All cables enter the glue melter low at the back, through one plate. The panel above it comes off for service, and the cables mustn't be disturbed when it does.

From the cabinet's middle and the workshop floor: the space is 390 mm wide, from height 105 to 309, where the upper panel starts. Two flanges behind carry M4 nuts at ±181 mm, heights 125 and 290; the flanges reach inward to ±173 mm. Six cables of 6 to 11 mm come in, three toward each side, where they run forward along the cabinet's walls. Each uses an M20 cable fitting whose nut, inside, is 30 mm across its corners. Some cables carry mains, so the plate needs an earth wire of its own; it comes from inside to an M4 stud, 128 mm right of the middle as seen from behind, at height 243. Cords get tugged, and technicians handle the edges. Sixty a year.

A flat plate of its own lets the upper panel come away while every cable stays clamped. It is 2 mm DC01, laser cut and powder coated, 390 mm wide and 201 mm high. That leaves 1 mm below and 2 mm to the upper panel.

Six 20.5 mm holes take the M20 fittings, in two columns 152 mm from the middle. There the nuts' corners reach 167 mm, 6 mm short of the flanges, while the cables still enter close to the side walls. Heights of 160, 215 and 270 mm leave 25 mm between neighbouring nuts for a spanner.

Four 5.5 mm holes for the M4 screws allow for tolerance between plate and welded cabinet. Both outer edges are broken by 0.3 mm with a brush before coating, because hands meet them.

The earth stud, a bought M4 x 10 weld stud, is welded to the inner face before coating and masked, so that the wire's tag meets bare metal. Painted flanges and screws make no sure earth. The program leaves the stud out.

CAD program (CadQuery, mm):

```python
"""Gland plate, drawn lying flat: X from the cabinet's middle, Y the height above the workshop floor, Z outward through the sheet."""

import cadquery as cq

SHEET_BREAK = 0.3


def both(size):
    return (-size / 2, size / 2)


CABINET_W = 390
CABINET_T = 2
BASE_Z = 93
BASE_T = 12
FLOOR_Z = BASE_Z + BASE_T
REAR_SCREWS = [(x, z) for x in both(CABINET_W - 28) for z in (125, 290, 330, 575, 645, 815)]
REAR_SEAM_Z = 308
GLAND_X = 152
MAINS_Z = 215
STATION_Z = 160
HOSE_LEAD_Z = 270
GLAND_M = 20
GLANDS = [(x, z) for x in (-GLAND_X, GLAND_X) for z in (STATION_Z, MAINS_Z, HOSE_LEAD_Z)]


def rear_sheet(low, high):
    """A round-cornered sheet with its cut edges chamfered. Round holes stay square."""
    return (
        cq.Workplane("XY")
        .center(0, (low + high) / 2)
        .rect(CABINET_W, high - low - 2)
        .extrude(CABINET_T)
        .edges("|Z")
        .fillet(3)
        .faces("<Z or >Z")
        .edges()
        .chamfer(SHEET_BREAK)
        .faces(">Z")
        .workplane(origin=(0, 0, 0))
        .pushPoints([spot for spot in REAR_SCREWS if low < spot[1] < high])
        .hole(5.5)
    )


plate = (
    rear_sheet(FLOOR_Z, REAR_SEAM_Z)
    .faces(">Z")
    .workplane(origin=(0, 0, 0))
    .pushPoints(GLANDS)
    .hole(GLAND_M + 0.5)
)

result = plate
```
